Below the knee, a robot's shin narrows from a 100 mm housing to a 60 mm tube. This part joins the two, and we need 2 a year.

Datum is its upper end. There it fits over a rim 93.9 across and 10 deep, which has four M4 radial threads 5 down, a quarter turn apart, one of them at the back. The ankle's gear casing hangs inside: 56 across down to 30, 46 down to 49, then a 30 mm flange down to 64. A 12 mm rod runs on down the middle.

The tube starts 139 below the datum. It is aluminium, 60 outside and 56 inside, with a 3 mm pin hole at the back, 7 below its end. The outside mustn't exceed 100, to stay flush with the housing.

The knee can bend the shin with 39 N m, and the ankle drive twists it with 14 N m.

It is round throughout and only two are needed, so I turn it from 6061 bar. Much of the bar becomes chips, but no tooling is needed.

The upper 12 mm is a plain 100 cylinder with a 94 bore, which slides over the rim and takes four M4 screws. Below it a cone with a 3 mm wall runs down to 62. The casing inside has ample room.

The lower end is a spigot 55.8 across and 14 long, bonded into the tube, with a 50 bore for the rod. In bending the bond sees about 39,000 / (π x 28² x 14) = 1.1 MPa, and the spigot itself 6.4 MPa. A radial 3 mm hole takes a spring pin, which sets the tube's angle before the adhesive cures.

The part in CadQuery (millimetres):

```python
"""Calf."""

import cadquery as cq

CLEAR = {2: 2.4, 2.5: 2.9, 3: 3.4, 4: 4.5, 5: 5.5, 6: 6.6, 8: 9, 10: 11}
LEAD_IN = 0.5

SHIN_PIN_Z = 7
SHIN_D = 100
SHIN_WALL = 3
CALF_Z = 133
SHIN_TUBE_Z = 272
SHIN_TUBE_D = 60
SHIN_TUBE_WALL = 2
SHIN_LAP = 14
CROSS_PIN = 3


def shin_pin_hole(z):
    """A radial hole at the back (+Y), for the spring pin that sets the tube's angle on the spigot."""
    return cq.Workplane("XZ", origin=(0, SHIN_TUBE_D / 2, z)).circle(CROSS_PIN / 2).extrude(6)


length, bore, spigot = SHIN_TUBE_Z - CALF_Z, SHIN_D - 2 * SHIN_WALL, SHIN_TUBE_D - 2 * SHIN_TUBE_WALL - 0.2
calf = (
    cq.Workplane("XZ")
    .polyline([
        (bore / 2, -LEAD_IN),
        (bore / 2 + LEAD_IN, 0),
        (SHIN_D / 2, 0),
        (SHIN_D / 2, -12),
        (SHIN_TUBE_D / 2 + 1, -length),
        (spigot / 2, -length),
        (spigot / 2, -length - SHIN_LAP + LEAD_IN),
        (spigot / 2 - LEAD_IN, -length - SHIN_LAP),
        (25, -length - SHIN_LAP),
        (25, 4 - length),
        ((SHIN_TUBE_D - 3) / 2, 4 - length),
        (bore / 2, -12),
    ])
    .close()
    .revolve(360, (0, 0, 0), (0, 1, 0))
)
for plane in ("XZ", "YZ"):
    calf = calf.cut(
        cq.Workplane(plane, origin=(0, 0, -5)).circle(CLEAR[4] / 2).extrude(SHIN_D / 2 + 1, both=True)
    )
calf = calf.cut(shin_pin_hole(-length - SHIN_PIN_Z))

result = calf
```
